Design the standing axle of a robot's hub motor wheel; 20,000 a year. Lengths count from the wheel's middle plane, minus toward the chassis.

A split clamp for 20 h7 with a 2 mm flat grips it from -78 to -48. A 20 x 42 x 12 bearing slides on at -31 to -19, with a 1 mm spring washer behind it. The stator's hub, 20 mm bore, sits from -5 to 7.5 and passes 12 N m through a 6 x 6 x 12 key. A 17 x 35 x 10 bearing slides on at 10.5 to 20.5 and takes side loads both ways. An encoder holder screws to the inner end at 23.5 and must not turn.

Three 2.4 mm leads and a 4 mm cable enter at the clamped end, inside the shaft, and come out between near bearing and hub. There a plastic bush on each side, with a 0.7 mm wall, keeps them off the steel edges. A 2.4 mm cable runs from there to the inner end. The wheel loads the shaft with 981 N at zero, plus 300 N sideways at the floor, 86 mm below. A seal's lip runs on the shaft at -38 to -33 against splashes.

Bending at the clamp's face rules: 981 N x 48 mm plus 300 N x 86 mm is 73 N m. A 10 mm bore passes the four leads and, with the flat, leaves a modulus of about 640 mm³, so 114 MPa. Normalised C45 bears that with a factor of 2.7. It is turned from bar, ground on its three seats and nickel plated against splashes.

A 24 mm collar from -18 to -5 backs the spring washer and stops the hub. It also thickens the shaft where a slot 10.4 x 11 mm goes right through, so leads can leave on one side and the cable on the other. The bore ends there.

The small cable gets a groove 3 mm wide, down to 5.5 mm from the axis, which passes under hub and bearing and ramps out on a 10 mm radius. Circlip grooves at 7.5 and 20.5 hold hub and far bearing. An M2.5 hole and a small end flat fix the encoder holder.

CAD program (FreeCAD, mm):

```python
"""Shaft."""

import FreeCAD as App
import Part
from FreeCAD import Vector
from math import radians, tan

SHAFT_D, SHAFT_PLAY = 20, 0.02
TIP_Z, TIP_CHAMFER = -78, 0.8
FLAT_DEPTH, FLAT_END_Z, FLAT_ROOT_R = 2, -40, 1
BORE_D = 10
BORE_END_Z = -7
COLLAR_D, COLLAR_Z = 24, (-18, -5)
WIRE_SLOT_W, WIRE_SLOT_Z, WIRE_SLOT_R = 10.4, (-17, -6), 3.5
HUB_FIT = 0.02  # only centres the carrier: the key turns it and a circlip keeps it on
RELIEF, RELIEF_W = 0.2, 1.1  # run-out for the grinding wheel
KEY_W = 6
KEY_L = 12
KEY_Z = 1.5
KEY_SEAT_DEPTH = 3.5
GROOVE_W, GROOVE_FLOOR, GROOVE_Z, GROOVE_RAMP_R = 3, 5.5, -2, 10  # way of the encoder cable
CLIP_GROOVE_D = 16.2
CLIP_GROOVE_W = 1.1
HUB_CLIP_GROOVE_D = 19
HUB_CLIP_GROOVE_W = 1.3
END_Z, END_FLAT = 23.5, 7.5
FAR_BEARING, FAR_Z = (17, 35, 10), 10.5  # 6003-2RS C3
HUB_END_Z = 7.5
SMALL_SCREW_D = 2.5
SMALL_TAP_DRILL, SMALL_TAP_DEPTH, SMALL_DRILL_DEPTH = 2.05, 5.5, 6.5
CLIP_Z = FAR_Z + FAR_BEARING[2]
X, Y, Z = Vector(1, 0, 0), Vector(0, 1, 0), Vector(0, 0, 1)
DOWN = Vector(0, 0, -1)


def lean(height, angle):
    """How far a slope moves over its height; here it gives the length of the bore's drill point."""
    return height * tan(radians(angle))


def section(points, side):
    """A closed outline through points (r, z), with r measured towards side."""
    corners = [Vector(side.x * r, side.y * r, z) for r, z in points]
    return Part.Face(Part.makePolygon(corners + corners[:1]))


def round_edges(shape, radius, points):
    """Rounds the edges that have their middle at one of the points."""
    edges = [e for e in shape.Edges if any(e.CenterOfMass.distanceToPoint(p) < 1e-4 for p in points)]
    return shape.makeFillet(radius, edges)


def shaft_seats():
    """Radii of the ground seats: clamp and near bearing, carrier, far bearing."""
    return (SHAFT_D - SHAFT_PLAY) / 2, (SHAFT_D + HUB_FIT) / 2, (FAR_BEARING[0] - SHAFT_PLAY) / 2


def shaft_outline():
    """The turned outside, from the tip to the inner end."""
    (near, hub, far), collar, (front, back) = shaft_seats(), COLLAR_D / 2, COLLAR_Z
    return [(near - TIP_CHAMFER, TIP_Z), (near, TIP_Z + TIP_CHAMFER), (near, front - RELIEF_W), (near - RELIEF, front - RELIEF_W),
            (near - RELIEF, front), (collar, front),
            (collar, back), (hub - RELIEF, back), (hub - RELIEF, back + RELIEF_W), (hub, back + RELIEF_W), (hub, HUB_END_Z), (HUB_CLIP_GROOVE_D / 2, HUB_END_Z),
            (HUB_CLIP_GROOVE_D / 2, HUB_END_Z + HUB_CLIP_GROOVE_W), (hub, HUB_END_Z + HUB_CLIP_GROOVE_W), (hub, FAR_Z - 0.4), (hub - 0.4, FAR_Z),
            (far - RELIEF, FAR_Z), (far - RELIEF, FAR_Z + RELIEF_W), (far, FAR_Z + RELIEF_W), (far, CLIP_Z), (CLIP_GROOVE_D / 2, CLIP_Z),
            (CLIP_GROOVE_D / 2, CLIP_Z + CLIP_GROOVE_W), (far, CLIP_Z + CLIP_GROOVE_W), (far, END_Z - 0.4), (far - 0.4, END_Z)]


outside = section([*shaft_outline(), (0, END_Z), (0, TIP_Z)], Y)
bore = section([(0, TIP_Z), (BORE_D / 2 + 0.3, TIP_Z), (BORE_D / 2, TIP_Z + 0.3), (BORE_D / 2, BORE_END_Z),
                (0, BORE_END_Z + lean(BORE_D / 2, 31))], X)
shaft = outside.revolve(Vector(), Z, 360).cut(bore.revolve(Vector(), Z, 360))

top, floor = COLLAR_D, SHAFT_D / 2 - FLAT_DEPTH
flat = Part.makeBox(2 * SHAFT_D, top - floor, FLAT_END_Z - TIP_Z, Vector(-SHAFT_D, floor, TIP_Z))
shaft = shaft.cut(round_edges(flat, FLAT_ROOT_R, [Vector(0, floor, FLAT_END_Z)]))

groove_end = GROOVE_Z - GROOVE_RAMP_R
groove = Part.makeBox(GROOVE_W, top - GROOVE_FLOOR, END_Z - groove_end, Vector(-GROOVE_W / 2, GROOVE_FLOOR, groove_end))
shaft = shaft.cut(round_edges(groove, GROOVE_RAMP_R, [Vector(0, GROOVE_FLOOR, groove_end)]))

# the phase leads leave the bore on one side of this slot and the signal cable on the other
wire_slot = Part.makeBox(2 * COLLAR_D, WIRE_SLOT_W, WIRE_SLOT_Z[1] - WIRE_SLOT_Z[0],
                         Vector(-COLLAR_D, -WIRE_SLOT_W / 2, WIRE_SLOT_Z[0]))
slot_corners = [Vector(0, y, z) for y in (-WIRE_SLOT_W / 2, WIRE_SLOT_W / 2) for z in WIRE_SLOT_Z]
shaft = shaft.cut(round_edges(wire_slot, WIRE_SLOT_R, slot_corners))

key_x, key_r = SHAFT_D / 2 - KEY_SEAT_DEPTH, KEY_W / 2
key_low, key_high = KEY_Z - KEY_L / 2, KEY_Z + KEY_L / 2
a, b = Vector(key_x, key_r, key_low + key_r), Vector(key_x, key_r, key_high - key_r)
c, d = Vector(key_x, -key_r, key_high - key_r), Vector(key_x, -key_r, key_low + key_r)
key_outline = Part.Wire([
    Part.LineSegment(a, b).toShape(),
    Part.Arc(b, Vector(key_x, 0, key_high), c).toShape(),
    Part.LineSegment(c, d).toShape(),
    Part.Arc(d, Vector(key_x, 0, key_low), a).toShape(),
])
shaft = shaft.cut(Part.Face(key_outline).extrude(Vector(KEY_W, 0, 0)))

# a small flat clocks the encoder disc
shaft = shaft.cut(Part.makeBox(KEY_W, SHAFT_D, KEY_W, Vector(END_FLAT, -SHAFT_D / 2, CLIP_Z + CLIP_GROOVE_W / 2)))

shaft = shaft.cut(Part.makeCylinder(SMALL_SCREW_D / 2, SMALL_TAP_DEPTH, Vector(0, 0, END_Z), DOWN))
shaft = shaft.cut(Part.makeCylinder(SMALL_TAP_DRILL / 2, SMALL_DRILL_DEPTH, Vector(0, 0, END_Z), DOWN))

result = shaft
Part.show(result)
```
